The dough in a hand-cranked noodle machine is rolled between two smooth cylinders. This part is the working surface of one of them.

- Working surface: 60 mm across and 150 mm long, running true with the shaft.
- Each end is carried by a steel disc 7 mm thick and 57.06 mm across (js7), flush with the end. The disc's inner edge has a 0.5 mm chamfer. The discs sit on the roller's shaft.
- All torque passes between discs and cylinder: about 13 N m in rolling, and 50 N m if the user forces a jam.
- The machine must stay light enough to carry, so mass counts.
- Dough touches the surface. It is wiped dry and oiled with food-grade oil, never washed.
- 40,000 a year, two in each machine.

A solid cylinder of this size weighs 3.3 kg, so I start from mild steel tube. A bore of 56 mm leaves a 2 mm wall and about 0.4 kg.

The discs drive it through press fits alone. Each end is bored to 57 mm N7, 7 mm deep, which makes the fit 0.054 to 0.114 mm tight. The small step behind the seat is no stop, as the disc's chamfer leaves only 0.03 mm to bear on it. The press tool must therefore stop on the tube's end and so set the disc flush. At the loosest, the 1.5 mm wall there is stretched to 194 MPa and presses with about 10 MPa. With friction of 0.12 on the 6.5 mm that grip beside the chamfer, the two seats hold at least 75 N m. That is ample for rolling and half as much again as a jam needs. Seats bored to JS7 could be as little as 0.03 mm tight and would then hold only 42 to 45 N m, which is 5 to 8 N m short in a jam. A jam must still be tested.

Fits tighter than about 0.065 mm, as most are, yield the wall a little. The face is therefore ground last, with the discs and shaft in place and the roller turning on its journals. The outer edges have 0.3 mm chamfers. The steel stays bare and oiled, so no coating can wear into the dough.

The model, in FreeCAD:

```python
"""Roller shell. Its face is ground last, on the journals, once discs and shaft are pressed in."""

import FreeCAD as App
import Part
from FreeCAD import Vector

SIDES = -1, 1
ROLLER_D, ROLLER_L = 60, 150
SHELL_BORE = 56
DISC_D = 57  # the seats are bored to N7, to hold in a jam
DISC_T = 7

disc_seats = [
    Part.makeCylinder(DISC_D / 2, 2 * DISC_T, Vector(0, 0, side * ROLLER_L / 2 - DISC_T))
    for side in SIDES
]

bottom = Vector(0, 0, -ROLLER_L / 2)
roller = Part.makeCylinder(ROLLER_D / 2, ROLLER_L, bottom)
rims = [edge for edge in roller.Edges if isinstance(edge.Curve, Part.Circle)]
roller = roller.makeChamfer(0.3, rims)

result = roller.cut(Part.makeCylinder(SHELL_BORE / 2, ROLLER_L, bottom))
for seat in disc_seats:
    result = result.cut(seat)

Part.show(result)
```
